An oil cooler lies flat across the front bay of a tracked carrier. Each of its two end headers must be tied to a steel rail beside it. The datum is the header's outer face and the top of the fan shroud's flange, which lies on the rail.

- Header: two M8 threads in that face, 220 mm apart, 40 mm above the shroud's flange. The header is 364 mm long. At one end, from 73 mm beyond the nearer thread, its port block stands 19 mm out from the face.
- Rail: two M8 threads, also 220 mm apart, 57 mm out from the header's face.
- Fan shroud: its flange is 2 mm thick and shares the rail bolts. Its two end walls, 356 mm apart inside, rise 10 mm above the flange and reach 24 mm out past the header's face.
- Each side carries half of a 7 kg core, with its oil and the pull of a 34 mm hose, over rough ground.
- Bolts must be reachable with the cooler in place.
- Open to rain and mud.
- 200 a year.

Header and rail threads lie at right angles to each other, so the basic shape is an angle. A plain one would have only its bend to stiffen it. I fold the other three edges outward as well, which makes a shallow pan on edge: the web goes against the header, the bottom flange on the shroud's, over the rail.

It is 3 mm aluminium 5052, laser-cut and bent four times at 3 mm radius. Left bare, this alloy stands the weather, and it is light.

The pan opens away from the cooler, so a spanner reaches the header bolts from outside. Top and end flanges are 42 mm deep, while the bottom one runs out to 77 mm. The rail bolts at 57 mm thus stand clear of the top flange, free for a socket from above. The web is 91 mm high. Each end flange also has a 12 mm hole.

The model, in build123d:

```python
"""Cooler bracket. A shallow pan on edge: its web (x = 0) is bolted to the cooler's header, its wide flange to the bay rail."""

import math
from build123d import *

BAY_RAIL_X = 255
BAY_RAIL_TOP = 350
COOLER_L = 360
HEADER_X = 198
HEADER_Z = 392
SHROUD_T = 2
SHROUD_LOW = 362
SHROUD_EDGE = 275
BRACKET_T, BRACKET_R, BRACKET_H, BRACKET_W = 3, 3, 91, 42
COOLER_BOLTS = (-110, 110)
CLEAR = {3: 3.2, 5: 5.5, 6: 6.6, 8: 9, 10: 11, 12: 13.5, 14: 15.5, 24: 25}
X, Y, Z = Vector(1, 0, 0), Vector(0, 1, 0), Vector(0, 0, 1)
CUT = Mode.SUBTRACT


def outline(points):
    """A face through (x, y) or (x, y, radius of that corner)."""
    corners = []
    for before, p, after in zip(points[-1:] + points[:-1], points, points[1:] + points[:1]):
        at = Vector(*p[:2])
        if len(p) < 3:
            corners.append([at])
            continue
        a, b = (Vector(*before[:2]) - at).normalized(), (Vector(*after[:2]) - at).normalized()
        half = math.acos(a.dot(b)) / 2
        corners.append([at + a * (p[2] / math.tan(half)), at + (a + b).normalized() * (p[2] / math.sin(half) - p[2]), at + b * (p[2] / math.tan(half))])
    edges = [Edge.make_three_point_arc(*c) for c in corners if len(c) == 3]
    edges += [Edge.make_line(c[-1], d[0]) for c, d in zip(corners, corners[1:] + corners[:1]) if (c[-1] - d[0]).length > 1e-6]
    face = Face(Wire(edges))
    return face if face.normal_at().Z > 0 else -face


def folded(points, t, r):
    """The section of a sheet t thick, bent with inner radius r. points follow its right-hand face."""
    path = [Vector(*p) for p in points]
    ways = [(b - a).normalized() for a, b in zip(path, path[1:])]
    right, left = [points[0]], [tuple(path[0] + Z.cross(ways[0]) * t)[:2]]
    for p, a, b in zip(path[1:], ways, ways[1:]):
        q, turns_left = p + Z.cross(a + b) * (t / (1 + a.dot(b))), a.cross(b).Z > 0
        right.append((p.X, p.Y, r + t * turns_left))
        left.append((q.X, q.Y, r + t * (not turns_left)))
    return outline([*right, points[-1], tuple(path[-1] + Z.cross(ways[-1]) * t)[:2], *left[::-1]])


def prism(face, plane, start, end, mode=Mode.ADD):
    """Extrudes a face that lies on plane from start to end along its normal."""
    extrude(plane.offset(start) * face, end - start, dir=plane.z_dir, mode=mode)


def rods(d, spots, way, length, mode=Mode.ADD):
    add([Solid.make_cylinder(d / 2, length, Plane(origin=spot, z_dir=way)) for spot in spots], mode=mode)


def holes(d, spots, way, depth):
    rods(d, spots, way, depth, CUT)


def across(size):
    return -size / 2, size / 2


END_VIEW = Plane.XZ

t, bend, foot = BRACKET_T, BRACKET_T + BRACKET_R, BAY_RAIL_TOP + SHROUD_T
with BuildPart() as bracket:
    prism(folded([(BRACKET_W, BRACKET_H), (0, BRACKET_H), (0, 0), (SHROUD_EDGE - HEADER_X, 0)], t, BRACKET_R), END_VIEW, *across(COOLER_L - 2 * (bend + t)))
    prism(folded([(BRACKET_W, COOLER_L / 2), (0, COOLER_L / 2), (0, -COOLER_L / 2), (BRACKET_W, -COOLER_L / 2)], t, BRACKET_R), Plane.XY, SHROUD_LOW - foot + 1, BRACKET_H - bend - t)
    holes(CLEAR[8], [(0, y, HEADER_Z - foot) for y in COOLER_BOLTS], X, t)
    holes(CLEAR[8], [(BAY_RAIL_X - HEADER_X, y, 0) for y in COOLER_BOLTS], Z, t)
    holes(12, [(25, -COOLER_L / 2, HEADER_Z - foot)], Y, COOLER_L)

result = bracket.part
```
